An inertial sensor with a compass has to stand well above a rover's motors. Its mounting face must be at least 250 mm above the deck. This part is the upright between a foot on the deck and the head that carries the sensor.

Both have round sockets, 11.2 mm in bore and 38 mm deep. The foot's socket has its floor 8 mm above the deck and its mouth at 46 mm. The sensor's mounting face is 20 mm above the floor of the head's socket. Each socket has a 3 mm cross pin, 28 mm from its floor, and the two pins are parallel.

Sensor and head are light. The worst load is a careless 20 N knock at the height of the mounting face, from any side. Magnetic material would disturb the compass. Build rate: two a year.

The compass rules out a steel tube, and the sockets set the outside, so I take 6061 tube of 11.112 mm with a 1.5 mm wall. It slides into the 11.2 mm bores with under 0.1 mm of play.

It is sawn to 250 mm. With 8 mm below and 20 mm above, the sensor's face comes to 278 mm, a little over the 250 mm asked.

The weak section is the lower pin's hole, 36 mm above the deck. A 20 N knock at 278 mm gives 20 × 242 = 4.8 N m there. The hole takes the section modulus down from 96 to about 59 mm³ in the worse direction, so the stress is 82 MPa, a third of the alloy's yield.

The two 3 mm holes lie 28 mm from each end and are drilled in line with each other, so that the sensor can't end up askew to the rover's axis. The head is the same either way round, but its two screw holes also take the sensor half a turn round, and the compass would then read backwards, so check which way the sensor faces before its screws are tightened.

The part in OpenSCAD (millimetres):

```openscad
// Short mast. Its lower end lies on z = 0, which is the floor of the foot's socket, 8 mm above the deck.

$fn = 96;

TUBE_D = 11.112;
TUBE_WALL = 1.5;
PIN_D = 3;
PIN_AT = 28;
SHORT_L = 250;
eps = 0.01;

module tube(length) {
    difference() {
        cylinder(d = TUBE_D, h = length);
        translate([0, 0, -eps])
            cylinder(d = TUBE_D - 2 * TUBE_WALL, h = length + 2 * eps);
        for (z = [PIN_AT, length - PIN_AT])
            translate([0, 0, z])
                rotate([0, 90, 0])
                    cylinder(d = PIN_D, h = 2 * TUBE_D, center = true);
    }
}

tube(SHORT_L);
```
